This piece carries a humanoid's shoulder drive on the side of the torso. Left and right should share one drawing, turned half round the upright. Datum: the drive's axis; x is measured outward from the robot's middle.

- Torso side: flat face at x 100, four M4 screws from inside at y ±56, z 28 and -30. Below z -108 it stands out to x 108; above that, the piece carries on the torso's front and rear faces.
- Drive: mounting face at x 114, looking outward; nose 71 diameter; eight tapped M4 holes on a 98 circle. Its body, 106 over the lugs, lies inboard, with a rib on top.
- Arm yoke: turns from x 133 outward. Its 12 wide finger reaches in to x 119 and out to a radius of 44. It points up at mid-swing and must stop after 298° in all.
- The arm's lead, in a 16 bush, passes the drive at y 38, z -38, and needs room to roll between drive and yoke.

Peak torque is 60 Nm, and the outstretched arm adds up to 50 Nm of bending. We build 200 a year.

Milled from 6061-T6 from both faces, since the drive lies on one side of a wall and the lead on the other. The wall is 4 mm thick, from x 114 to 118, with a 71.1 mm pilot bore and eight plain holes for the drive's screws.

Inboard, a rounded square of 101 mm with a bay for the rib takes the drive's body. Outboard, a pocket out to x 132 leaves a 2 mm rim and gives the lead its room. There are two 16 mm lead holes, at y ±38, so the piece works on either shoulder.

The stop is a lug at the bottom of the wall, 5 mm high, about 45° long and between radii of 36 and 44 mm. The finger overlaps it by 4 mm over 8 mm of radius. At 60 Nm it meets 60 / 0.04 = 1,500 N, or 47 MPa. Stepped pockets hollow the lower wedge, and bosses keep 10 mm of thread for the torso's screws.

CAD program (CadQuery, mm):

```python
"""Shoulder wing."""

import math
import cadquery as cq

SHOULDER_PITCH = (-80, 180)
OVERRUN, BACK_SWING = 3, 35
PITCH_STOPS = (SHOULDER_PITCH[0] - BACK_SWING, SHOULDER_PITCH[1] + OVERRUN)
STOP_BORE, STOP_D, STOP_HEIGHT, STOP_FINGER = 72, 88, 5, 12
PILOT_PLAY = 0.1
WALL = 2
SMALL_CORNER = 3.2
CORNER = 5.5
SOCKET_WIDTH, SOCKET_THICK = 16, 5.2     # large phase socket
DRIVE_BORE, DRIVE_CIRCLE, DRIVE_NOSE = 90, 98, 71
SCREW_CLEAR = 4.5
MOUNT_WALL = 4                           # of the link that a drive is screwed to
SOCKET_GAP = 0.2                         # the phase socket stands back from the housing's bore
CABLE_BUSH = 16
SHOULDER_SEAM, SHOULDER_FACE = 132, 114  # end of the wing, and the pitch drive's face, from the middle
PANEL_HALF, WING_ROOT, TORSO_HALF = 72, 100, 108
TORSO_PROFILE = ((52, 74), (75, 56), (75, -55), (72, -74), (59, -345))
WING_PROFILE = ((43, 55), (56, 42), (56, -42), (53, -61), (40, -345))
WING_BOTTOM = -108
DRIVE_ROOM = (101, 20)                   # rounded square round the shoulder pitch drive
WING_STEPS, WEDGE_STEPS = (103.5, 107, 110.5), (117, 120, 122, 124)      # floors of the stepped pockets: round the drive, and under it
WING_SCREWS = [(y, z) for y in (-56, 56) for z in (-30, 28)]
WING_CABLE = (38, -38)


def polar(r, angle, centre=(0, 0)):
    return centre[0] + r * math.cos(math.radians(angle)), centre[1] + r * math.sin(math.radians(angle))


def both_faces(half):
    return [*half, *[(-y, z) for y, z in half[::-1]]]


def underside(z, flat):
    return [(-80, 80), (-80, z + 80 - flat), (-flat, z), (flat, z), (80, z + 80 - flat), (80, 80)]


TRUNK = [(PANEL_HALF, both_faces(TORSO_PROFILE)), (SHOULDER_SEAM, both_faces(WING_PROFILE))]
# the underside slopes up to the shoulder, with a bevel at both edges
UNDERSIDE = [(WING_ROOT, underside(WING_BOTTOM, 63)),
             (TORSO_HALF, underside(WING_BOTTOM, 51)),
             (SHOULDER_SEAM, underside(-WING_PROFILE[0][1], WING_PROFILE[0][0]))]


def side(x):
    """A fresh workplane in the side view."""
    return cq.Workplane("YZ", origin=(x, 0, 0))


def ruled(sections):
    wires = [cq.Wire.makePolygon([cq.Vector(x, y, z) for y, z in points], close=True) for x, points in sections]
    return cq.Workplane(obj=cq.Solid.makeLoft(wires, True))


def section(sections, x):
    """The corners of a ruled body's section at x."""
    for (x0, low), (x1, high) in zip(sections, sections[1:]):
        if x0 <= x <= x1:
            t = (x - x0) / (x1 - x0)
            return [(a[0] + (b[0] - a[0]) * t, a[1] + (b[1] - a[1]) * t) for a, b in zip(low, high)]


def tie_lobe(start, depth, spot, size, wall_at=80):
    """Core of the boss for a screw, run into the nearest wall."""
    y, z = spot
    middle = (y + math.copysign(wall_at, y)) / 2
    return side(start).center(middle, z).slot2D(wall_at - abs(y) + 2 * size, 2 * size).extrude(depth)


def pocket(start, end, at, top=80, keep=()):
    """What a cutter clears inside the body's section at that x, leaving the wall's thickness."""
    depth, reach = end - start, CORNER + WALL
    # where the cutter's centre can go
    room = side(start).polyline(section(TRUNK, at)).close().offset2D(-reach).extrude(depth)
    room = room.intersect(side(start).polyline(section(UNDERSIDE, at)).close().offset2D(-reach).extrude(depth))
    room = room.intersect(side(start).moveTo(0, top - reach - 100).rect(200, 200).extrude(depth))
    for spot in keep:
        room = room.cut(tie_lobe(start, depth, spot, 2.5 + reach))
    return room.faces("<X").wires().toPending().offset2D(CORNER).extrude(depth, combine=False)


def terraces(body, depths, top=80, keep=()):
    """A stepped pocket that follows the body's outside at the wall's thickness."""
    for start, end in zip(depths, depths[1:]):
        body = body.cut(pocket(start, end, end + WALL - 0.5, top, keep))
    return body


def drive_room():
    depth = SHOULDER_FACE - WING_ROOT
    room = side(WING_ROOT).rect(DRIVE_ROOM[0], DRIVE_ROOM[0]).extrude(depth).edges("|X").fillet(DRIVE_ROOM[1])
    # the drive's rib lies on top
    top = DRIVE_BORE / 2 + SOCKET_GAP + SOCKET_THICK + 2.5
    rib = (side(WING_ROOT).moveTo(0, top / 2).rect(SOCKET_WIDTH + 5, top).extrude(depth)
           .edges("|X and >Z").fillet(SMALL_CORNER + 2.5))
    return room.union(rib)


def stop_lug(angle):
    """What the finger's swing leaves of a ring, about that angle."""
    low, high = PITCH_STOPS
    half = (360 - high + low) / 2
    tip = polar(STOP_FINGER / 2 / math.sin(math.radians(half)), angle)
    wedge = [tip, polar(STOP_D, angle - half, tip), polar(STOP_D, angle + half, tip)]
    floor = SHOULDER_FACE + MOUNT_WALL
    ring = side(floor).circle(STOP_D / 2).circle(STOP_BORE / 2).extrude(STOP_HEIGHT)
    return ring.intersect(side(floor).polyline(wedge).close().extrude(STOP_HEIGHT))


wing = ruled(TRUNK).intersect(ruled(UNDERSIDE))
wing = terraces(wing, (WING_ROOT, *WING_STEPS, SHOULDER_FACE), keep=WING_SCREWS)
wing = terraces(wing, (SHOULDER_FACE, *WEDGE_STEPS), top=1 - WING_PROFILE[0][1])
wing = wing.cut(drive_room())
wing = wing.cut(pocket(SHOULDER_FACE + MOUNT_WALL, SHOULDER_SEAM, SHOULDER_SEAM - 0.1))       # room for the cable's loop
wing = wing.union(stop_lug(270))

# the pilot bore and screw holes in the wall that lies on the drive's mounting face
wing = wing.cut(side(SHOULDER_FACE).circle((DRIVE_NOSE + PILOT_PLAY) / 2).extrude(MOUNT_WALL))
wing = wing.cut(side(SHOULDER_FACE).polarArray(DRIVE_CIRCLE / 2, 22.5, 360, 8).circle(SCREW_CLEAR / 2).extrude(MOUNT_WALL))
wing = wing.cut(side(SHOULDER_FACE).pushPoints([WING_CABLE, (-WING_CABLE[0], WING_CABLE[1])]).circle(CABLE_BUSH / 2).extrude(MOUNT_WALL))
wing = wing.cut(side(WING_ROOT).pushPoints(WING_SCREWS).circle(4 / 2).extrude(10))

result = wing
```
